- Holds battery, regulator, main fuse and 12 V inlet behind a walking robot's pelvis.
- Datum: middle of the hips; x left, y back, z up.
- Pelvis face y = 22.5: M3 x 10 screws at x, z = (±9, 17.2), (0, -2). Keep driver access to screws at (±9, ±10.2).
- Deck: underside z = 22, rear edge y = 40, with a notch 25.2 wide from y = 34.4 back, through which the battery passes.
- Battery 24 x 63 x 105, front y = 35, z = -49 to 56; lifts out upward, kept by an M3 thumb screw. A separate hook under it hangs on this part's rear.
- Regulator 60 x 28, holes 54.8 x 22.8, upright on the right. Fuse holder 22 x 12, eye 10 from its middle.
- Inlet: 10 mm body 24 long, 6 mm neck, 9 mm ring after a 2.5 groove; mouth (-35, 68, -28), leaning 28°; a cap closes it. Plug force 30 N.
- Loads: 50 N down at y = 90; 50 N sideways on a regulator screw.
- 20 a year.

All of it hangs from one pelvis face, so one print replaces several brackets. It is PLA, built up from a single flat underside without supports, with gussets under the bosses.

A sleeve with 4 mm side walls and an 8 mm rear wall guides the battery with 0.3 mm of play a side. Behind the deck its walls are 27.6 mm high, and 50 N at y = 90 bends them at about 2 MPa. The right wall alone rises on, to carry regulator and thumb screw, with the fuse below them. A 50 N push at an upper regulator screw, 35 mm up, gives 50 × 35 / 175 = 10 MPa across the layers, on average over the wall's length, if the battery is out and cannot back the wall.

The inlet lies in a half-round saddle whose shoulder stands in the groove of its neck, so plug forces do not rely on friction. Holes through the sleeve let a driver reach the pelvis screws once the battery and its hook are off.

The model, in CadQuery:

```python
"""Battery holder."""

import cadquery as cq

HIP_X = 38.2  # each roll axis from the middle
CASE_HOLE_Y = 10.2
CASE_HOLE_Z = {1: 32.8, -1: 29.2}  # socket side, gear side
PILOT = 1.7
M3_INSERT_D = 4
INSERT_L = 4
M3_CLEAR = 3.4
M3_HEAD_ROOM = 6.4
DRIVER_ROOM = 5.6
PLAY, SNUG = 0.3, 0.1  # between a print and what slides into it, or is pushed in and screwed
PELVIS_Y = 22.5
DECK_Z = 22
DECK_BACK = 40
HOLDER_SCREWS = [(-9, 17.2), (9, 17.2), (0, -2)]  # x and z, in the back of the pelvis
REGULATOR_SIZE, REGULATOR_HOLES, BOSS_D, BOSS_H = (60, 28), (54.8, 22.8), 5, 4
PACK = (24, 63, 105)
PACK_FRONT = 35
PACK_LOW = -49
PACK_Y, PACK_TOP = PACK_FRONT + PACK[1] / 2, PACK_LOW + PACK[2]
HOLDER_WALL, HOLDER_END, HOLDER_BAND, HOLDER_SEAT = 4, 8, (-15.6, 12), 6
HOLDER_X, HOLDER_BACK = PACK[0] / 2 + PLAY + HOLDER_WALL, PACK_FRONT + PACK[1] + PLAY + HOLDER_END
HOOK_SCREWS = [(-6.5, 0.5), (6.5, 0.5), (0, -10.5)]  # x and z
REGULATOR_AT, FUSE_AT = (71.5, 36), (93, 8)  # y and z on the holder's right wall
FUSE_EYE = 10
KEEPER_Z, KEEPER_LUG, KEEPER_BOSS = PACK_TOP + 2, 13, 1.5  # the thumb screw reaches 3.7 over the pack
INLET_AT, INLET_TILT, INLET_D, INLET_L = (-35, 68, -28), 28, 10, 24
INLET_NECK, INLET_GROOVE, INLET_RING, INLET_TOP = 6, 2.5, (9, 2), 31  # the socket's moulded neck, with one ring on it, and where it ends
SADDLE_W = 25
SADDLE_SCREWS = [(-8.5, 23), (8.5, 23)]  # across and along the socket


def block(xs, ys, zs):
    """A box between two values on each axis."""
    size = [abs(b - a) for a, b in (xs, ys, zs)]
    return cq.Workplane("XY").box(*size).translate(tuple(sum(v) / 2 for v in (xs, ys, zs)))


def rods(axis, places, d, span):
    """Round bosses or holes along an axis; places are in the other two coordinates, in the order x, y, z."""
    plane, way = {"x": ("YZ", 1), "y": ("XZ", -1), "z": ("XY", 1)}[axis]
    return (
        cq.Workplane(plane)
        .workplane(offset=way * span[0])
        .pushPoints(places)
        .circle(d / 2)
        .extrude(way * (span[1] - span[0]))
    )


def both(v):
    return (-v, v)


def about(middle, size):
    return (middle - size / 2, middle + size / 2)


AXIS = [(0, 0)]
INLET = cq.Location(cq.Vector(*INLET_AT), cq.Vector(0, 1, 0), INLET_TILT)  # mouth of the 12 V inlet, which looks down
REGULATOR_SCREWS = [(x, y) for x in both(REGULATOR_HOLES[0] / 2) for y in both(REGULATOR_HOLES[1] / 2)]
WALL_SCREWS = [(REGULATOR_AT[0] + y, REGULATOR_AT[1] + z) for y, z in REGULATOR_SCREWS] + [(FUSE_AT[0], FUSE_AT[1] - FUSE_EYE)]


def inlet_room():
    """The socket's room in saddle and cap. It leaves a shoulder in the groove of the neck: the body bears on it when the plug is pushed in, the ring when it is pulled."""
    ring = INLET_L + INLET_GROOVE
    return (
        rods("z", AXIS, INLET_D, (0, INLET_L))
        .union(rods("z", AXIS, INLET_NECK + 4 * SNUG, (0, INLET_TOP)))
        .union(rods("z", AXIS, INLET_RING[0] + 2 * PLAY, (ring - PLAY, ring + INLET_RING[1] + PLAY)))
    )


# A sleeve on the back of the pelvis, with a tall right wall for regulator, fuse and thumb screw. All of it rises from one flat underside
inside, front, back = HOLDER_X - HOLDER_WALL, PACK_FRONT - PLAY, HOLDER_BACK - HOLDER_END
(low, high), top = HOLDER_BAND, DECK_Z - PLAY
start, shoulder = DECK_BACK + 2 * PLAY, REGULATOR_AT[1] + REGULATOR_SIZE[1] / 2 + 1  # of the tall wall
part = (
    cq.Workplane("YZ")
    .polyline([(PELVIS_Y, low), (HOLDER_BACK, low), (HOLDER_BACK, high), (start + top - high, high), (start, top), (PELVIS_Y, top)])
    .close()
    .extrude(HOLDER_X, both=True)
)

# saddle for the 12 V inlet, which leans against the wall
saddle = block((0, SADDLE_W), both(SADDLE_W / 2), (0, INLET_TOP))
saddle_room = inlet_room().union(rods("x", SADDLE_SCREWS, PILOT, (0, 10.5)))
part = part.union(cq.Workplane(obj=saddle.val().moved(INLET))).cut(cq.Workplane(obj=saddle_room.val().moved(INLET)))
part = part.cut(block(both(inside), (front, back), (low, top)))

lug_front, lug_back = about(PACK_Y, KEEPER_LUG)
wall = (
    cq.Workplane("YZ")
    .workplane(offset=-inside)
    .moveTo(start, high)
    .lineTo(HOLDER_BACK, high)
    .lineTo(HOLDER_BACK, shoulder - 3)
    .tangentArcPoint((HOLDER_BACK - 3, shoulder), relative=False)
    .lineTo(lug_back + 3, shoulder)
    .tangentArcPoint((lug_back, shoulder + 3), relative=False)
    .lineTo(lug_back, KEEPER_Z)
    .threePointArc((PACK_Y, KEEPER_Z + KEEPER_LUG / 2), (lug_front, KEEPER_Z))
    .lineTo(lug_front, shoulder + 3)
    .tangentArcPoint((lug_front - 3, shoulder), relative=False)
    .lineTo(start + 3, shoulder)
    .tangentArcPoint((start, shoulder - 3), relative=False)
    .close()
    .extrude(-HOLDER_WALL)
)
part = part.union(wall)

# lead-in
part = part.cut(
    cq.Workplane("YZ")
    .polyline([(back, high - 1), (back + 1, high), (back, high)])
    .close()
    .extrude(inside, both=True)
)

part = part.union(rods("x", WALL_SCREWS, BOSS_D, (-HOLDER_X - BOSS_H, -HOLDER_X)))
for y, z in WALL_SCREWS:  # a gusset under each boss
    part = part.union(
        cq.Workplane("XZ", origin=(0, y, 0))
        .polyline([(-HOLDER_X, z), (-HOLDER_X - BOSS_H, z), (-HOLDER_X - BOSS_H, z - BOSS_D / 2), (-HOLDER_X, z - BOSS_D / 2 - BOSS_H)])
        .close()
        .extrude(BOSS_D / 2, both=True)
    )
part = part.cut(rods("x", WALL_SCREWS, PILOT, (-HOLDER_X - BOSS_H, -inside - 1)))

keeper, seat = [(PACK_Y, KEEPER_Z)], -HOLDER_X - KEEPER_BOSS
keeper_boss = cq.Solid.makeCone(
    KEEPER_LUG / 2 - 0.5,
    KEEPER_LUG / 2 - 0.5 - KEEPER_BOSS,
    KEEPER_BOSS,
    pnt=cq.Vector(-HOLDER_X, *keeper[0]),
    dir=cq.Vector(-1, 0, 0),
)
part = (
    part.union(cq.Workplane(obj=keeper_boss))
    .cut(rods("x", keeper, M3_INSERT_D, (seat, seat + INSERT_L)))
    .cut(rods("x", keeper, M3_CLEAR, (seat, -inside)))
    .cut(rods("y", HOLDER_SCREWS, M3_CLEAR, (PELVIS_Y, front)))
    .cut(rods("y", HOLDER_SCREWS, M3_HEAD_ROOM, (PELVIS_Y + HOLDER_SEAT, HOLDER_BACK)))
)
for x in both(HIP_X - CASE_HOLE_Z[-1]):  # ways for a driver to the roll servos' screws
    part = part.cut(rods("y", [(x, z) for z in both(CASE_HOLE_Y)], DRIVER_ROOM, (PELVIS_Y, HOLDER_BACK)))
    part = part.cut(block(about(x, DRIVER_ROOM), (back, HOLDER_BACK), (CASE_HOLE_Y, high)))
part = part.cut(rods("y", HOOK_SCREWS, PILOT, (back + 1.2, HOLDER_BACK)))
part = part.cut(block(both(60), (0, 150), (low - 60, low)))  # flat underside

result = part
```
